We need 20,000 pieces a year that hold the front bearing of a servo motor in its flange against 343 N of thrust toward the rear. The bearing's outer ring is 62 mm across, its inner ring turns with the shaft and is 40.3 mm across, and its rear face is the datum. The boss round it lies 0.15 mm lower, and the ring may be 0.12 mm under width. Four M3 threads wait in the boss at radius 36 mm, 90 degrees apart. A rotating ring of 82 mm passes 3.5 mm behind the datum, and the winding's insulators leave a clear diameter of 86 mm. The place is dry inside the motor and warm.

With a spinning ring only 3.5 mm away, this has to be a flat plate with nothing standing out of it. It is stamped from 2.5 mm S355, which leaves 1 mm of running clearance, then tumbled and zinc plated.

The 55 mm bore laps the bearing's outer ring by 3.5 mm a side and stays more than 7 mm clear of the inner ring. The outside is 83 mm. That leaves 2.1 mm of metal beyond the screw heads and 1.5 mm to the insulators.

Four 3.4 mm holes are countersunk to 6.72 mm, so the heads end flush. The cones are 1.66 mm deep and leave 0.84 mm of straight hole. Each screw carries 343/4 = 86 N of thrust. The plate rests on the bearing and not on the boss, so the screws clamp even a ring that is 0.12 mm narrow.

The model, in CadQuery:

```python
"""Bearing retainer."""

import cadquery as cq

FRONT_RELIEF_D = 55
RETAINER_D, RETAINER_T, RETAINER_RADIUS = 83, 2.5, 36
SINK_D = 6.72  # head of ISO 10642 M3
M3_HOLE = 3.4

retainer = (
    cq.Workplane("XY")
    .circle(RETAINER_D / 2)
    .circle(FRONT_RELIEF_D / 2)
    .extrude(RETAINER_T)
    .faces(">Z")
    .workplane(origin=(0, 0, RETAINER_T))
    .polarArray(RETAINER_RADIUS, 45, 360, 4)
    .cskHole(M3_HOLE, SINK_D, 90)
)

result = retainer
```
